A hydraulic counterbalance pulls on a robot's lower arm through this end piece, which swings on a 40 mm pin in a slot 72 mm wide. The cylinder's rod ends 84 mm from the pin's axis, square to it, in an M24 stud 32 mm long; the pull reaches 60 kN when the relief valve opens, and it rises and falls with every stroke of the arm. The joint must run for years in a dusty hall without regreasing, and 400 pieces a year are needed.

A pulsating 60 kN on a swinging pin, with no regreasing, points to a sealed roller bearing. A full-complement one of 40 × 68 × 38 mm carries 116 kN static. The eye is built round it.

It is milled from a block of C45, 60 mm wide, which leaves 6 mm on each side in the slot. The 68 mm seat is bored from one side and ends on a shoulder 2.5 mm high, so the bearing is pressed in against a stop.

Beside the bearing 12 mm of steel remains. Both sides together make about 1495 mm², so 60 kN gives 40 MPa, low enough for a load that keeps changing.

The body narrows from 92 mm at the bearing to 44 mm at the rod. There an M24 thread 37 mm deep takes the whole stud with 5 mm to spare, so the rod can be tightened against its shoulder.

The model, in OpenSCAD:

```openscad
// Balancer eye.

$fn = 144;

LEAD = 0.8;  // lead-in chamfers
PITCH = 3;  // M24
POINT = tan(20);  // the cone of a carbide drill, per radius
PIN_D = 40;
EYE_L = 84;
EYE_R = 46;
EYE_W = 60;
EYE_BEARING = [PIN_D, 68, 38];
STUD_D = 24;
STUD_L = 32;
eps = 1;

// The eye's rounded head, tapering to the flat end at the stud.
module eye_outline() {
    head_r = EYE_R - 1;
    neck_r = 40;
    taper = atan2(EYE_R - 22, EYE_L - 20);
    neck_x = -20 + neck_r * tan(taper / 2);

    hull()
        for (side = [-1, 1]) {
            translate([EYE_R - head_r, side * (EYE_R - head_r)]) circle(head_r);
            translate([neck_x, side * (EYE_R - neck_r)]) circle(neck_r);
            translate([-EYE_L, side * 22]) square(0.001 * [1, 0] + [0, 0.001], center = false);
            polygon([[-EYE_L, 0], [-EYE_L, side * 22], [0, 0]]);
        }
}

// The bearing's seat, with a rim left at its far side; z = 0 is the milled face.
module bearing_seat() {
    r = EYE_BEARING[1] / 2;
    rim_r = r - 5 / 2;
    depth = (EYE_W + EYE_BEARING[2]) / 2;

    rotate_extrude()
        polygon([
            [0, -EYE_W - eps], [rim_r, -EYE_W - eps], [rim_r, -depth], [r, -depth],
            [r, -LEAD], [r + LEAD, 0], [r + LEAD, eps], [0, eps]
        ]);
}

// A tapped hole that goes down from z = 0; depth is the thread's.
module tapped_hole(d, depth, drilled) {
    core_r = (d - PITCH) / 2;

    rotate_extrude()
        polygon([
            [0, eps], [d / 2, eps], [d / 2, -depth], [core_r, -depth],
            [core_r, -drilled], [0, -drilled - core_r * POINT]
        ]);
}

difference() {
    rotate([90, 0, 0]) linear_extrude(EYE_W, center = true) eye_outline();

    translate([0, EYE_W / 2, 0]) rotate([-90, 0, 0]) bearing_seat();
    translate([-EYE_L, 0, 0]) rotate([0, -90, 0]) tapped_hole(STUD_D, STUD_L + 5, STUD_L + 10);
}
```
